This part carries everything in a 45 g toy quadcopter, hidden under its foam body. Datum: the floor below the middle of the rotors, y toward the tail, sizes in mm.

- Four upright motors, cans 7 x 16, at x ±45 (can top z 21.6) and y ±50 (z 28.1), in ducts 44 across. Each lifts 0.2 N and has two 0.7 leads at its foot, to be hidden from above.
- Circuit board 34 x 39 x 0.8, its rear corners cut by 3 and both its sides notched 2.2 deep from y -6.6 to 3.8 for the arms' roots; level, underside z 24.9; fixed at (14, 14.5) and (-14.5, -17), located at (10.5, -17.4) and (-14.5, 14.5).
- A 3 mm lamp with a 3.8 flange facing into each duct, z 24.3.
- A cover closes the underside at z 17, held by four 1.4 x 4 screws at (±17.1, -4.1) and (4.1, ±22.1).
- A top plate bears at x ±8.4, y ±21.4, z 32.8, and clamps foam down to z 29.2.
- Two 7 mm foam studs at (±18, 23) reach down to z 24.2 past the tray's rear corners, so that the body fits one way only.

Expect falls of 1 m, also in the cold. Tools have no slides. 200,000 a year.

Knocks rule here, not thrust: 0.2 N on a 26 mm arm is only 5 N·mm. I mould it in one piece from PP, which bends before it breaks. It must be an impact copolymer, since plain PP turns brittle near 0 °C.

The middle is a tray of 38.6 x 48.6 mm with 0.8 mm walls, open below for the board. Each arm is an inverted channel with 1.05 mm walls that hides the leads, and a slotted rib pinches them. The arm's roof runs unbroken under the lamp up to its flange. At the root the arm flares to 6.5 mm, and two ribs carry its walls on inside.

Each cup has a 6.9 mm bore at the top and widens downward with its draft. Four crush ribs, 6.8 mm across at the top, carry the grip further down the 7 mm can. A lip above takes the thrust, and side slots let the cup spring.

Two screw bosses and two pegs in uneven places let the board in one way only. Every opening runs up or down, so the tool needs no slides.

CAD program (FreeCAD, mm):

```python
"""Frame."""

import math
import FreeCAD as App
import Part
from FreeCAD import Vector

ROTOR_X, ROTOR_Y = 45, 50
DRAFT = 1
FINE_DRAFT = 0.6
WALL, INSIDE_R = 0.8, 0.3  # of the PP pieces
PLAY, LOOSE = 0.1, 0.3  # gaps on each side between moulded pieces
SCREW_L = 4
PILOT_D = 1.1
BOSS_D = 3.2
LEAD_IN = 0.3
POST_PITCH = (16.8, 42.8)
POST_D = 3
POST_TOP = 32.8
TRAY_W, TRAY_L, TRAY_R, TRAY_CUT = 38.6, 48.6, 3, 8  # its rear corners are cut off
TRAY_PLAN = [(TRAY_W / 2, -TRAY_L / 2), (TRAY_W / 2, TRAY_L / 2 - TRAY_CUT), (TRAY_W / 2 - TRAY_CUT, TRAY_L / 2)]
TRAY_Z, TRAY_TOP = 17, 29.2
CEILING = TRAY_TOP - WALL
TRAY_WINDOW = (24, 33, 6)
ARM_W, ARM_TOP, ARM_WALL = 5.3, 22.5, 1.05  # the width is that at the floor
CHANNEL_W = ARM_W - 2 * ARM_WALL
ROOT_W, ROOT_L, CHEEK_L = 6.9, 8, 6  # an arm flares at its root, and its walls rise beside the lamp
ROOT_RIB_L = 3  # the walls run on inside the tray
COVER_BOSS_AT, COVER_BOSS_D = (2.2, 4.1), 3.5  # in from an arm's root, and aside: the cover ties the roots together
COVER_CORE_D, COVER_PILOT_L = 2, 4.5
GUSSET_L = 7.2
CLIP_FROM_ROTOR, CLIP_H = 8.6, 2  # a slotted rib in each arm pinches the motor's leads
SIDE_ARM_BACK = [(29, ARM_TOP), (34.5, 17)]  # distance from the middle, z
SIDE_ARM_BELLY = [(28, TRAY_Z), (32, 13)]
END_ARM_BACK = [(40, ARM_TOP)]
END_ARM_BELLY = [(32, TRAY_Z), (42, 18.5)]  # to bear a knock in PP
SIDE_CUP_Z, END_CUP_Z = 3.4, 9.9  # the lower ends stay clear of the floor
CUP_D, CUP_H, CUP_EDGE = 9.7, 18.9, 0.3
CUP_BORE, CUP_GRIP, CUP_SEAT = 6.9, 3, 18.2  # press fit for a 7 mm can
GRIP_RIB_BORE, GRIP_RIB_W, GRIP_RIB_Z = 6.8, 1.2, 2  # four crush ribs carry the fit down the drafted bore
COLLAR_D, COLLAR_H, COLLAR_HOLE = 7.4, 0.7, 4.2
CUP_SLOT_W, CUP_SLOT_H = 3, 13.5
LEAD_NOTCH_H = 3
LED_FLANGE_D = 3.8
LED_FLANGE_H = 1
LED_Z, LED_GRIP = 24.3, 2.9  # its seat is narrower than the lamp
LED_SEAT = 0.7  # from the outside of the tray in to the back of the flange
FLANGE_GROOVE = LED_FLANGE_D + 2 * PLAY
CHEEK_TOP = LED_Z + FLANGE_GROOVE / 2 + WALL
SHUT_DRAFT = 3
BOARD_T = 0.8
BOARD_FACE = 24.9
BOARD_BACK = BOARD_FACE + BOARD_T
BOARD_SCREWS = [(14, 14.5), (-14.5, -17)]
BOARD_PEGS = [(10.5, -17.4), (-14.5, 14.5)]
PEG_D = 1.2
MOTOR_WIRE_D = 0.7
SIDE_ARM = dict(reach=ROTOR_X, root=TRAY_W / 2, cup_z=SIDE_CUP_Z, back=SIDE_ARM_BACK, belly=SIDE_ARM_BELLY)
END_ARM = dict(reach=ROTOR_Y, root=TRAY_L / 2, cup_z=END_CUP_Z, back=END_ARM_BACK, belly=END_ARM_BELLY)
ARMS = {"front": (-90, END_ARM), "left": (0, SIDE_ARM), "rear": (90, END_ARM), "right": (180, SIDE_ARM)}
LAMP_SIDE = {"front": -1, "left": 1, "rear": 1, "right": -1}  # of the arm, on which its lamp is plugged in; the cover's screw is on the other


def lean(height, angle=DRAFT):
    return height * math.tan(math.radians(angle))


def both_sides(half):
    """A closed outline from its left half."""
    return [*half, *[(-x, y) for x, y in reversed(half) if x]]


def turn(shape, angle):
    return shape.rotated(Vector(0, 0, 0), Vector(0, 0, 1), angle)


def polygon(points):
    return Part.makePolygon([*points, points[0]])


def plan(outline, z, radius=0, inset=0):
    """A counterclockwise outline with round corners of that radius, drawn so far inside itself."""
    points = [Vector(x, y, z) for x, y in outline]
    rounding = radius - inset if radius else 0
    corners, arcs = [], []
    for i, point in enumerate(points):
        a = (point - points[i - 1]).normalize()
        b = (points[(i + 1) % len(points)] - point).normalize()
        inward = Vector(-a.y - b.y, a.x + b.x, 0) * (1 / (1 + a.dot(b)))
        corner = point + inward * inset
        corners.append(corner)
        if rounding:
            tangent = rounding * math.tan(a.getAngle(b) / 2)
            middle = corner + inward * (rounding * (1 - 1 / inward.Length))
            arcs.append((corner - a * tangent, middle, corner + b * tangent))
    if not rounding:
        return polygon(corners)
    edges = []
    for i, arc in enumerate(arcs):
        edges.append(Part.LineSegment(arcs[i - 1][2], arc[0]).toShape())
        edges.append(Part.Arc(*arc).toShape())
    return Part.Wire(edges)


def prism(outline, z0, z1, draft, radius=0, inset=0):
    """A solid on that outline at z0 which narrows toward z1."""
    narrowed = inset + lean(abs(z1 - z0), draft)
    return Part.makeLoft([plan(outline, z0, radius, inset), plan(outline, z1, radius, narrowed)], True, True)


def block(width, length, z0, z1, draft=DRAFT, radius=0, at=(0, 0)):
    """A block of that size at z0 which narrows toward z1."""
    x, y = at
    w, l = width / 2, length / 2
    return prism([(x - w, y - l), (x + w, y - l), (x + w, y + l), (x - w, y + l)], z0, z1, draft, radius)


def walled(half, radius, inset, z0, z1, draft):
    """A block that narrows toward z1; at z0 it lies so far inside an outline, which is given by its left half."""
    return prism(both_sides(half), z0, z1, draft, radius, inset)


def pocket(half, radius, z0, z1, draft):
    """The room of a shell that is open at z0, with round inside corners at its floor z1."""
    part = walled(half, radius, WALL, z0, z1, draft)
    return part.makeFillet(INSIDE_R, [e for e in part.Edges if abs(e.CenterOfMass.z - z1) < 0.01])


def pin(d, z0, z1, draft=DRAFT):
    """A round boss or core pin of that diameter at z0 which narrows toward z1."""
    height = abs(z1 - z0)
    return Part.makeCone(d / 2, d / 2 - lean(height, draft), height, Vector(0, 0, z0), Vector(0, 0, math.copysign(1, z1 - z0)))


def across(profile, width):
    """A side profile, drawn out to both sides of its plane."""
    face = Part.Face(polygon([Vector(x, -width / 2, z) for x, z in profile]))
    return face.extrude(Vector(0, width, 0))


def turned(profile):
    """An (r, z) profile turned about z."""
    face = Part.Face(polygon([Vector(r, 0, z) for r, z in profile]))
    return face.revolve(Vector(0, 0, 0), Vector(0, 0, 1), 360)


def pilot(z0, z1):
    """The hole for a screw that enters at z0, with its lead-in."""
    r, way, slant = PILOT_D / 2, math.copysign(1, z1 - z0), lean(abs(z1 - z0) / 2)
    return turned([(0, z0), (r + slant + LEAD_IN / 2, z0), (r + slant, z0 + way * LEAD_IN), (r - slant, z1), (0, z1)])


def arm_underline(reach, root, cup_z, back, belly):
    """The lower edge of an arm, from the tray's rim to the foot of its gusset."""
    knee = belly[-1][1]
    return [(root - WALL, TRAY_Z), *belly, (reach - GUSSET_L, knee), (reach - GUSSET_L + lean(knee - cup_z, 3), cup_z)]


def shoulder(root, z):
    """The face that a lamp's flange stops on; the two halves of the mould shut on it."""
    return root - LED_SEAT + LED_FLANGE_H + PLAY + lean(LED_Z - z, SHUT_DRAFT)


def arm_outside(reach, root, cup_z, back, belly):
    cheeks = [(root + CHEEK_L, ARM_TOP), (root + ARM_WALL, CHEEK_TOP), (root - WALL, CHEEK_TOP)]
    flank = [(0, ROOT_W / 2), (root + ARM_WALL, ROOT_W / 2), (root + ROOT_L, ARM_W / 2), (2 * reach, ARM_W / 2)]
    arm = across([*arm_underline(reach, root, cup_z, back, belly), (reach, cup_z), (reach, back[-1][1]), *back[::-1], *cheeks], 2 * ARM_W)
    arm = arm.common(prism([*((u, -v) for u, v in flank), *flank[::-1]], 0, TRAY_TOP, FINE_DRAFT))
    r = CUP_D / 2 - lean(CUP_H)
    cup = turned([(0, 0), (CUP_D / 2, 0), (r, CUP_H - CUP_EDGE), (r - CUP_EDGE, CUP_H), (COLLAR_D / 2, CUP_H),
                  (COLLAR_D / 2 - lean(COLLAR_H, 5), CUP_H + COLLAR_H), (0, CUP_H + COLLAR_H)])
    return arm.fuse(cup.translated(Vector(reach, 0, cup_z))).removeSplitter()


def arm_room(reach, root, cup_z, back, belly):
    """Wire channel, groove for the lamp's flange, motor bore and the slots that let the cup spring."""
    roof = [(u - ARM_WALL / 2, z - ARM_WALL) for u, z in back]
    inner, arch = root - ROOT_RIB_L - WALL, LED_Z + FLANGE_GROOVE / 2
    room = across([(inner, 0), (reach, 0), (reach, roof[-1][1]), *roof[::-1], (inner, ARM_TOP - ARM_WALL)], 2 * ARM_W)
    room = room.common(block(3 * reach, CHANNEL_W, 0, TRAY_TOP, FINE_DRAFT))
    groove = across([(inner, TRAY_Z), (shoulder(root, TRAY_Z), TRAY_Z), (shoulder(root, arch), arch), (inner, arch)], 2 * ARM_W)
    room = room.fuse(groove.common(block(3 * reach, FLANGE_GROOVE, arch, TRAY_Z, -FINE_DRAFT)))
    clip, clip_z = (reach - CLIP_FROM_ROTOR, 0), roof[-1][1] - CLIP_H
    room = room.cut(block(WALL, ARM_W, clip_z, ARM_TOP, -DRAFT, at=clip).cut(block(3 * WALL, 2 * MOTOR_WIRE_D, clip_z, ARM_TOP, at=clip)))
    room = room.cut(pin(CUP_D - 4 * PLAY, cup_z + LEAD_NOTCH_H, TRAY_TOP, -DRAFT).translated(Vector(reach, 0, 0)))

    cup = Vector(reach, 0, cup_z)
    r = CUP_BORE / 2
    mouth = r + lean(CUP_SEAT - CUP_GRIP)
    bore = turned([(0, 0), (mouth + LEAD_IN / 2, 0), (mouth, LEAD_IN), (r, CUP_SEAT - CUP_GRIP), (r, CUP_SEAT), (0, CUP_SEAT)])
    room = room.fuse(bore.translated(cup))
    room = room.fuse(block(CUP_SLOT_W, CUP_D + 2, 0, CUP_SLOT_H).translated(cup))
    crest = GRIP_RIB_BORE / 2
    foot = crest + lean(CUP_SEAT - GRIP_RIB_Z - 1, FINE_DRAFT)
    rib = across([(mouth, GRIP_RIB_Z), (foot, GRIP_RIB_Z + 1), (crest, CUP_SEAT), (mouth, CUP_SEAT)], GRIP_RIB_W)
    for angle in (45, 135, 225, 315):
        room = room.cut(turn(rib, angle).translated(cup))
    return room.removeSplitter()


def lamp_cradle(root):
    """The seat between an arm's cheeks, open above, so that the arm's roof runs on unbroken under the lamp."""
    r, flare = LED_GRIP / 2, lean(TRAY_TOP - LED_Z)
    x = root - WALL
    left, right = Vector(x, -r, LED_Z), Vector(x, r, LED_Z)
    seat = Part.Arc(left, Vector(x, 0, LED_Z - r), right).toShape()
    sides = Part.makePolygon([right, Vector(x, r + flare, TRAY_TOP), Vector(x, -r - flare, TRAY_TOP), left])
    cradle = Part.Face(Part.Wire([seat, *sides.Edges])).extrude(Vector(ROOT_L, 0, 0))
    return cradle.cut(across([(0, TRAY_Z), (shoulder(root, TRAY_Z), TRAY_Z), (shoulder(root, TRAY_TOP), TRAY_TOP), (0, TRAY_TOP)], 2 * ARM_W))


def cover_screws():
    """One beside the root of each arm; they fit one way only."""
    inward, aside = COVER_BOSS_AT
    return [App.Rotation(Vector(0, 0, 1), angle).multVec(Vector(arm["root"] - inward, -LAMP_SIDE[name] * aside, 0))
            for name, (angle, arm) in ARMS.items()]


def posts():
    x, y = POST_PITCH[0] / 2, POST_PITCH[1] / 2
    return [Vector(i * x, j * y, 0) for i in (-1, 1) for j in (-1, 1)]


def frame_outside():
    shape = walled(TRAY_PLAN, TRAY_R, 0, TRAY_Z, TRAY_TOP, DRAFT)
    for angle, arm in ARMS.values():
        shape = shape.fuse(turn(arm_outside(**arm), angle))
    return shape.removeSplitter()


def frame_top_openings():
    """What is cored from above: the window in the roof, the cover's bosses, the lamps' cradles and the cups' collars."""
    width, length, radius = TRAY_WINDOW
    cores = [block(width, length, CEILING, TRAY_TOP, 0, radius)]
    cores += [pin(COVER_CORE_D, TRAY_Z + COVER_PILOT_L, TRAY_TOP, -DRAFT).translated(at) for at in cover_screws()]
    cores += [turn(lamp_cradle(arm["root"]), angle) for angle, arm in ARMS.values()]
    cores += [turn(pin(COLLAR_HOLE, CUP_SEAT, CUP_H + COLLAR_H, -DRAFT).translated(Vector(arm["reach"], 0, arm["cup_z"])), angle)
              for angle, arm in ARMS.values()]
    cores += [pilot(POST_TOP, POST_TOP - SCREW_L).translated(at) for at in posts()]
    return cores


frame = frame_outside()
frame = frame.cut(pocket(TRAY_PLAN, TRAY_R, TRAY_Z, CEILING, DRAFT))
for at in cover_screws():
    frame = frame.fuse(pin(COVER_BOSS_D, TRAY_Z, CEILING, -FINE_DRAFT).translated(at))
    frame = frame.cut(pilot(TRAY_Z, TRAY_Z + COVER_PILOT_L).translated(at))
for angle, arm in ARMS.values():
    # two ribs carry the arm's walls up to the roof
    length = ROOT_RIB_L - WALL / 2
    for side in (1, -1):
        rib = (arm["root"] - ROOT_RIB_L + length / 2, side * (FLANGE_GROOVE + ARM_WALL + LOOSE) / 2)
        frame = frame.fuse(turn(block(length, ARM_WALL, TRAY_Z, CEILING, -FINE_DRAFT, at=rib), angle))
    frame = frame.cut(turn(arm_room(**arm), angle))
for x, y in BOARD_SCREWS + BOARD_PEGS:
    frame = frame.fuse(pin(BOSS_D, BOARD_BACK, CEILING, -DRAFT).translated(Vector(x, y, 0)))
for x, y in BOARD_SCREWS:
    frame = frame.cut(pilot(BOARD_BACK, TRAY_TOP).translated(Vector(x, y, 0)))
for x, y in BOARD_PEGS:
    end = BOARD_FACE - LEAD_IN
    peg = turned([(0, end), (PEG_D / 2 - LEAD_IN / 2, end), (PEG_D / 2, BOARD_FACE), (PEG_D / 2, BOARD_BACK), (0, BOARD_BACK)])
    frame = frame.fuse(peg.translated(Vector(x, y, 0)))
for at in posts():
    frame = frame.fuse(pin(POST_D, POST_TOP, TRAY_TOP, -DRAFT).translated(at))
for core in frame_top_openings():
    frame = frame.cut(core)

result = frame.removeSplitter()
Part.show(result)
```
